The instrument's light arm is raised by a small linear actuator that pushes from below and is not linked to it. Design the piece that touches the arm.

The actuator's 3 mm rod ends in an M2 stud, 3 mm long. With the rod drawn in and the arm level, the stud's shoulder is 7 mm below the arm's flat underside, and the actuator's body ends 1.5 mm below that shoulder. The arm is anodised aluminium, 8 mm wide, and tilts from 0 to 31 degrees as the rod rises 11 mm, so the contact slides a little.

The arm rests with about 0.2 N; the actuator can push 7 N if something jams. The anodised surface must not wear through. 300 a year.

A tilting flat on a fixed post wants a ball, so the top is a full hemisphere of 3 mm radius. At 31 degrees the contact has moved only 1.5 mm from the axis, still well on the ball, and no edge can dig in.

Acetal slides on anodised aluminium without grease and is softer than it, so the cheap piece wears first. The part is 6 mm across, inside the arm's 8 mm width, and 7 mm long, which meets the level arm exactly with the rod in.

It is tapped M2 while on the bar, then turned round in soft jaws for the ball. The thread is 3.5 mm deep, so the 3 mm stud goes fully home and the piece seats on the rod's shoulder. Above the drilled hole, 2.3 mm of solid acetal remains under the contact. Even 7 N is a light load for that.

The model, in OpenSCAD:

```openscad
// Lifter tip. z = 0 is the ball's centre; the foot, which sits on the rod's shoulder, is at z = -4.

$fn = 96;

PITCH = 0.4;  // M2
CORE = 1.6;
TIP_R = 3;
eps = 0.01;

// A hole that starts at the foot and runs up.
module drill(d, depth) {
    translate([0, 0, -4 - eps])
        cylinder(d = d, h = depth + eps);
}

// Blind thread, drilled three pitches deeper.
module tap(size, depth) {
    drill(CORE, depth + 3 * PITCH);
    drill(size, depth);
}

difference() {
    rotate_extrude()
        union() {
            translate([0, -4])
                square([TIP_R, 4]);
            intersection() {
                circle(r = TIP_R);
                translate([0, -1])
                    square([TIP_R, TIP_R + 1]);
            }
        }
    tap(2, 3.5);
}
```
